The base carries a hand-cranked rotary table on small mills, held by two M8 bolts, axis upright or level (then at most 60 mm up). Millimetres; heights from the sole, angles anticlockwise from the side opposite the level-axis foot.

- Table: 100 across, seat at 40; 5° scale on the rim, read at 64°; skirt 73, down to 31; wheel 47.5, from 16.5 to 25.5; journal 29.985, down to 4.2. Thrust washer and plate, 39 across, bear upward at 5.5.
- Worm: axis at 21, 30.5 left of centre seen outward, pointing 22.5°. The 18.5 worm enters here. Housing sleeve 19, flange 33 square at 54.5 along, four M4 on 25 square, shifting 0.25.
- Lock: −57.5°, height 34. Shoe 4.8 x 8, tip 35.1 off centre on a 30° cone cut into the skirt, which draws the table down; then an M6 screw.
- Oiler 6 x 6, feeding the seat and the worm journal 35.1 along.

Loads: 10 N m; 500 N at height 123. Coolant, chips. 1,500 yearly.

Seat, journal bore and feet all want a stiff block that wears well, so this is a grey iron sand casting with 1.5° draft and 2.5 mm of stock on the machined faces.

The second foot stands 50.5 mm from the axis, 0.5 mm clear of the table's rim. Drilling at height 123 tips the base over that foot's edge with 42 N m; its bolts, at height 25, share about 3 kN. All four bolt slots are 10 mm wide and open outward, so the bolts slide in from the base's two ends along the mill's T-slot.

The cavity is 86 mm across and leaves a seat out to the table's rim, with an oil ring 0.8 mm deep. A boss 16 mm high gives the journal a 30 mm bore, 10.5 mm long above the washer's room. A rib in the cavity guides the lock shoe in a 5 mm hole.

The worm's hole is 19.5 mm: it passes the worm and leaves the housing its 0.25 mm.

CAD program (build123d, mm):

```python
"""Base."""

from math import cos, hypot, radians, sin, sqrt, tan
from build123d import *

FLOAT = 0.05
EDGE = 0.5
BIG_EDGE = 1
BASE_H, SOLE_H, BASE_HALF = 40, 10, 68
FOOT_X, FOOT_T, SIDE_X = -50.5, 16.5, 52  # centre height 50.5 when it stands
WALL_R, DRAFT, STOCK, CAST_R = 52.5, 1.5, 2.5, 3
PAD_X, PAD_BLOCK, PAD_R = 54.5, [(37, -36), (62, -4), (62, 65), (19, 65), (19, 58), (0, 50)], 4
BOLT_SLOT_W, BOLT_SLOT_Y, FOOT_SLOT_Z = 10, 58.5, 25  # for M8 bolts, which stand 5 short of the sole's slot ends
CAVITY_D, BOSS_D, BOSS_H, KEEP_ROOM_D, KEEP_ROOM_H = 86, 42, 16, 40, 5.5
INDEX_AT, INDEX_FROM, INDEX_TO, INDEX_DEEP = 64, 52, 63, 0.3
LOCK_AT = -57.5
LOCK_Z = 34
LOCK_M = 6
LOCK_TAP = 11.5
SHOE_HOLE = 5
RIB_R = 7.5
RIB_GAP = 0.5
OILER_D = 6
OILER_AT = 30
OILER_Z = 34
OILER_FACE = 45.5
OILER_DEEP = 9.5
OIL_RING_R = 46.5
OIL_RING_DEEP = 0.8
OIL_HOLE = 2.5
SKIRT_D = 73
SKIRT_H = 9
JOURNAL_D = 30
CONE = 30
MODULE = 1.25
WHEEL_TEETH = 36
WORM_PD = 16
SLEEVE_D = 19
WORM_HOLE_DEEP, FLANGE_TAP = 50, 10
EASE = 0.25  # the housing shifts so far toward the wheel to take up backlash
WORM_AT = 22.5
WORM_Z = 21
FLANGE_PITCH = 25
FLANGE_M = 4
WHEEL_R = MODULE * WHEEL_TEETH / 2
CENTRES = WHEEL_R + WORM_PD / 2
CONE_FOOT = EDGE - SKIRT_H
SHOE_R = SKIRT_D / 2 - (LOCK_Z - BASE_H - CONE_FOOT) * tan(radians(CONE))
RISER_ACROSS, DRAIN_AT = sqrt(OIL_RING_R ** 2 - OILER_AT ** 2), sqrt(OIL_RING_R ** 2 - CENTRES ** 2)
WORM_HOLE = SLEEVE_D + 2 * EASE
UP = (Align.CENTER, Align.CENTER, Align.MIN)
OUTWARD = Rot(0, 90, 0)


def polar(r, angle):
    return r * cos(radians(angle)), r * sin(radians(angle))


def chamfered(corners):
    """Turns each (x, y, size) among the (x, y) corners into a chamfer."""
    points = []
    for k, (x, y, *size) in enumerate(corners):
        for u, v, *_ in (corners[k - 1], corners[(k + 1) % len(corners)]) if size else ():
            share = size[0] / hypot(u - x, v - y)
            points.append((x + (u - x) * share, y + (v - y) * share))
        if not size:
            points.append((x, y))
    return points


def turned(corners):
    """A solid of revolution about z, from (diameter, z) and (diameter, z, chamfer) corners."""
    with BuildPart() as part:
        with BuildSketch(Plane.XZ):
            Polygon(*chamfered([(d / 2, *rest) for d, *rest in corners]), align=None)
        revolve(axis=Axis.Z)
    return part.part


def vee_ring(d, z, deep):
    """A 90 degree groove round z, in a face at that height."""
    return turned([(d - 2 * deep, z), (d, z - deep), (d + 2 * deep, z)])


def tick(length, width):
    """A 90 degree vee along z, opening toward +x, its mouth on the origin."""
    with BuildPart() as part:
        with BuildSketch():
            Polygon((-width / 2, 0), (width / 2, -width), (width / 2, width), align=None)
        extrude(amount=length)
    return part.part


def index_mark(length):
    """The line of a pointed cutter along x, in a face at z = 0."""
    cone = Cone(0, INDEX_DEEP, INDEX_DEEP, align=(Align.CENTER, Align.CENTER, Align.MAX), mode=Mode.PRIVATE)
    return OUTWARD * Rot(0, 0, 180) * tick(length, 2 * INDEX_DEEP) + cone + Pos(length, 0) * cone


WORM_AXIS = Rot(0, 0, WORM_AT) * Pos(0, CENTRES, WORM_Z) * OUTWARD  # z along the worm, x down
LOCK_AXIS = Rot(0, 0, LOCK_AT) * Pos(0, 0, LOCK_Z) * OUTWARD
OILER_AXIS = Rot(0, 0, WORM_AT) * Pos(OILER_AT, OILER_FACE, OILER_Z) * Rot(-90, 0, 0)
OIL_RISER, OIL_DRAIN = (Rot(0, 0, WORM_AT) * Pos(*at, BASE_H) for at in ((OILER_AT, RISER_ACROSS), (DRAIN_AT, CENTRES)))


def make_casting():
    """The base as it leaves the sand, with stock on sole, top, foot, side, pad and boss."""
    top = BASE_H + STOCK
    with BuildPart() as cavity:
        with BuildSketch(Plane.XY.offset(top)) as mouth:
            Circle(CAVITY_D / 2)
            with Locations(polar(CAVITY_D / 2, LOCK_AT)):
                Circle(RIB_R, mode=Mode.SUBTRACT)
            fillet(mouth.vertices(), 2 * CAST_R)
        extrude(amount=SOLE_H - top, taper=DRAFT)
        add(turned([(0, SOLE_H), (BOSS_D, SOLE_H), (BOSS_D - 1, BOSS_H + STOCK), (0, BOSS_H + STOCK)]), mode=Mode.SUBTRACT)
        fillet(cavity.edges().group_by(Axis.Z)[0], CAST_R)
    with BuildPart() as part:
        with BuildSketch(Plane.XY.offset(SOLE_H)) as plan:
            Circle(WALL_R)
            Polygon(*PAD_BLOCK, align=None)
            with Locations((FOOT_X, 0)):
                Rectangle(2 * FOOT_T, 2.4 * BASE_HALF)
            step = Axis.X, PAD_BLOCK[3][0] - 1, PAD_BLOCK[3][0] + 1
            corners = plan.vertices()
            fillet(corners - corners.filter_by_position(*step), 2 * CAST_R)
            fillet(plan.vertices().filter_by_position(*step), PAD_R)
        extrude(amount=top - SOLE_H, taper=DRAFT)
        with Locations((0, 0, -STOCK)):
            Box(3 * BASE_HALF, 3 * BASE_HALF, SOLE_H + STOCK, align=UP)
        fillet(part.faces().filter_by(Plane.XY).sort_by(Axis.Z)[1].inner_wires()[0].edges(), CAST_R)
        with BuildSketch(Plane.XY.offset(-STOCK)) as outline:
            with Locations(((SIDE_X + FOOT_X) / 2, 0)):
                Rectangle(SIDE_X - FOOT_X + 2 * STOCK + 1, 2 * BASE_HALF + 1)
            split(bisect_by=Plane(WORM_AXIS).offset(PAD_X + STOCK + 0.5), keep=Keep.BOTTOM)
            fillet(outline.vertices(), 2 * CAST_R)
        extrude(amount=top + STOCK, taper=DRAFT, mode=Mode.INTERSECT)
        add(cavity.part, mode=Mode.SUBTRACT)
    return part.part


with BuildPart() as part:
    add(make_casting())
    with Locations(((SIDE_X + FOOT_X) / 2, 0)):
        Box(SIDE_X - FOOT_X, 3 * BASE_HALF, BASE_H, align=UP, mode=Mode.INTERSECT)
    split(bisect_by=Plane(WORM_AXIS).offset(PAD_X), keep=Keep.BOTTOM)
    chamfer([edge for edge in part.edges().group_by(Axis.Z)[-1].filter_by(GeomType.LINE)
             if min(abs(edge.center().X - FOOT_X), abs(edge.center().X - SIDE_X), abs(Plane(WORM_AXIS).to_local_coords(edge.center()).Z - PAD_X)) < FLOAT], BIG_EDGE)
    with Locations((0, 0, BOSS_H)):
        Cylinder(BOSS_D / 2 + 2, 2 * STOCK, align=UP, mode=Mode.SUBTRACT)
        CounterSinkHole(JOURNAL_D / 2, JOURNAL_D / 2 + EDGE, BOSS_H, 90)
    with Locations(-Plane.XY):
        Hole(KEEP_ROOM_D / 2, KEEP_ROOM_H)
    with Locations((0, 0, BASE_H)):  # the rib's face
        Hole(SKIRT_D / 2 + RIB_GAP, SKIRT_H + 1)
    for plane, across, deep in ((Plane.XY, 0, SOLE_H + CAST_R), (Plane.ZY.offset(-FOOT_X), FOOT_SLOT_Z, -FOOT_T - 1)):
        with BuildSketch(plane):  # open bolt slots
            with Locations((across, BASE_HALF), (across, -BASE_HALF)):
                SlotCenterToCenter(2 * (BASE_HALF - BOLT_SLOT_Y), BOLT_SLOT_W, rotation=90)
        extrude(amount=deep, mode=Mode.SUBTRACT)
    with Locations(WORM_AXIS * Pos(0, 0, PAD_X)):
        Hole(WORM_HOLE / 2, WORM_HOLE_DEEP)
        with GridLocations(FLANGE_PITCH, FLANGE_PITCH, 2, 2):
            Hole(FLANGE_M / 2, FLANGE_TAP)
    with Locations(LOCK_AXIS * Pos(0, 0, WALL_R)):
        CounterBoreHole(SHOE_HOLE / 2, LOCK_M / 2, LOCK_TAP, WALL_R - SHOE_R)
    add(OILER_AXIS * turned([(0, 0), (OILER_D, 0), (OILER_D, -OILER_DEEP), (0, -OILER_DEEP - OILER_D / 2 / tan(radians(59)))]), mode=Mode.SUBTRACT)
    for at, bottom in ((OIL_RISER, OILER_Z - 1), (OIL_DRAIN, WORM_Z)):
        with Locations(at):
            Hole(OIL_HOLE / 2, BASE_H - bottom)
    add(vee_ring(2 * OIL_RING_R, BASE_H, OIL_RING_DEEP), mode=Mode.SUBTRACT)
    add(Rot(0, 0, INDEX_AT) * Pos(INDEX_FROM, 0, BASE_H) * index_mark(INDEX_TO - INDEX_FROM), mode=Mode.SUBTRACT)

result = part.part
```
